- Carries the drive from a central gear to one wheel of a pool cleaner.
- x is measured outward from the machine's middle; all items share one axis unless noted.
- Inner end: six-sided socket in the central gear, floor at x = 33.4, mouth at 59.5, 9.1 mm across flats at the floor and slightly wider at the mouth.
- Bush in the side wall: bore 11.3 mm, x = 100.5 to 110. The shaft goes in through it from outside.
- Wheel: internal gear of 124 teeth, module 1.25, 25° pressure angle, its axis 71.25 mm away, teeth from x = 114 outward. A ring on the wheel at x = 126.5 stops the shaft from coming out.
- The wheel is pushed on sideways after the shaft is in.
- Ratio to the wheel 12.4:1.
- 125 rpm; 0.3 N m when the drive stalls on this wheel.
- Runs in sandy pool water. 20,000 a year.

Stall torque on a 6.25 mm pitch radius gives 0.3 / 0.00625 = 48 N at the teeth, so the shaft has to be stiff but not heavy. Glass-filled PBT is stiff and hardly swells in water, and moulding puts a 10-tooth pinion on the shaft for nothing extra.

A solid 11 mm bar would sink and warp as it cools. Between hexagon and journal the shaft is therefore a cross of 2.6 mm ribs with one stiffening ring. In torsion the ribs see 300 × 2.6 / 83 = 9 MPa at their narrow neck beside the hexagon. Pins core both ends for the same reason.

The hexagon is 24 mm long and tapers slightly toward its tip, so it slides into the socket easily. The journal is a full round of 11 mm, with 0.3 mm of play in the bush for sand.

The pinion runs from x = 110.3 to 126. Its outer end is bevelled, which leads the wheel's teeth in when the wheel is pushed on.

CAD program (CadQuery, mm):

```python
"""Plain half shaft, drawn along z: z here is the brief's x, from the machine's middle outward."""

from math import acos, cos, degrees, pi, radians, sin, tan
import cadquery as cq

WALL = 2.5
DRAFT = 0.7
TOOTH_DRAFT = 0.55
MODULE, PRESSURE_ANGLE, BACKLASH = 1.25, 25, 0.2
PINION_TEETH = 10
JOURNAL_D, HEX_AF, HEX_L, SHAFT_CORE, RIB, RING_PITCH = 11, 9, 24, 4.4, 2.6, 20
PINION_X, PINION_LEAD, JOURNAL_X, BALL_X, BALL_HALF = (110.3, 126), 1.6, 93, -26, 4.5
SOCKET_FLOOR = BALL_X - BALL_HALF - 0.4
PLAIN_END = WALL + 0.3 - SOCKET_FLOOR


def slope(length, draft=DRAFT):
    return abs(length) * tan(radians(draft))


def polar(radius, angle):
    return radius * cos(radians(angle)), radius * sin(radians(angle))


def turned(corners):
    """An outline (radius, height) revolved about the z axis."""
    return cq.Workplane("XZ").polyline(corners).close().revolve(360, (0, 0, 0), (0, 1, 0))


def peg(d, start, end, draft=DRAFT):
    """A round pin along z, of that diameter at its start."""
    direction = cq.Vector(0, 0, 1 if end > start else -1)
    return cq.Solid.makeCone(d / 2, d / 2 - slope(end - start, draft), abs(end - start), cq.Vector(0, 0, start), direction)


def gear_outline(count, z, thin=0.0):
    """Involute teeth, the first on the x axis, thinned all round."""
    angle, pitch_r = radians(PRESSURE_ANGLE), MODULE * count / 2
    base = pitch_r * cos(angle)
    tip, root = pitch_r + MODULE - thin, pitch_r - MODULE * 1.2 - thin
    width = pi * MODULE / 2 - BACKLASH / 2 - 2 * thin / cos(angle)
    foot = base + 0.02

    def flank(r, middle, side):
        roll = acos(base / max(r, foot))
        return polar(r, middle + side * degrees(width / 2 / pitch_r + tan(angle) - angle - tan(roll) + roll))

    wire = cq.Workplane("XY", origin=(0, 0, z)).moveTo(*flank(root, 0, -1))
    for k in range(count):
        middle = 360 * k / count
        rise, fall = ([flank(r, middle, side) for r in (foot, (foot + tip) / 2, tip)] for side in (-1, 1))
        if k:
            wire = wire.lineTo(*flank(root, middle, -1))
        wire = (
            wire.lineTo(*rise[0])
            .threePointArc(rise[1], rise[2])
            .lineTo(*fall[2])
            .threePointArc(fall[1], fall[0])
            .lineTo(*flank(root, middle, 1))
        )
    return wire.close().val()


def gear(count, start, end, thin=0.0, draft=0.0):
    """A spur gear along z; with draft its teeth thin out toward the end."""
    first = gear_outline(count, start, thin)
    last = gear_outline(count, end, thin + slope(end - start, draft))
    return cq.Workplane(obj=cq.Solid.makeLoft([first, last], True))


inner_end = PLAIN_END
r, head = JOURNAL_D / 2, inner_end + HEX_L

pinion = gear(PINION_TEETH, *PINION_X, -0.05, TOOTH_DRAFT)
# leads the wheel's teeth in
pinion = pinion.cut(turned([(r + 3, PINION_X[1] - 1.5 * PINION_LEAD), (r + 3, PINION_X[1]), (r, PINION_X[1])]))

journal = cq.Workplane("XY", origin=(0, 0, JOURNAL_X)).circle(r).extrude(PINION_X[0] - JOURNAL_X)

rib_plane = cq.Workplane("XY", origin=(0, 0, head - 1))
rib_length = JOURNAL_X - head + 1
side = [(RIB / 2 - 0.1, -r), (RIB / 2, 0), (RIB / 2 - 0.1, r)]
neck = HEX_AF / 2 - 0.3
ribs = (
    rib_plane.rect(2 * r, RIB).extrude(rib_length)
    .union(rib_plane.polyline([*side, *((-u, v) for u, v in reversed(side))]).close().extrude(rib_length))
    .intersect(turned([(0, head - 1), (neck, head - 1), (neck, head + 3), (r - 0.1, head + 7), (r - 0.1, JOURNAL_X), (0, JOURNAL_X)]))
)

shaft = pinion.union(journal).union(ribs)
for z in range(JOURNAL_X - RING_PITCH, round(head + 8), -RING_PITCH):
    shaft = shaft.union(turned([(0, z - 1.1), (r, z - 1), (r, z + 1), (0, z + 1.1)]))

flats = HEX_AF + 0.1
hexagon = (
    cq.Workplane("XY", origin=(0, 0, head))
    .polygon(6, flats / cos(radians(30)))
    .workplane(offset=-HEX_L)
    .polygon(6, (flats - 2 * slope(HEX_L, TOOTH_DRAFT / 4)) / cos(radians(30)))
    .loft(ruled=True)
)

result = (
    shaft.union(hexagon)
    .cut(cq.Workplane(obj=peg(SHAFT_CORE + 0.6, PINION_X[1] + 1, JOURNAL_X + WALL)))
    .cut(cq.Workplane(obj=peg(SHAFT_CORE, inner_end - 1, head - WALL)))
)
```
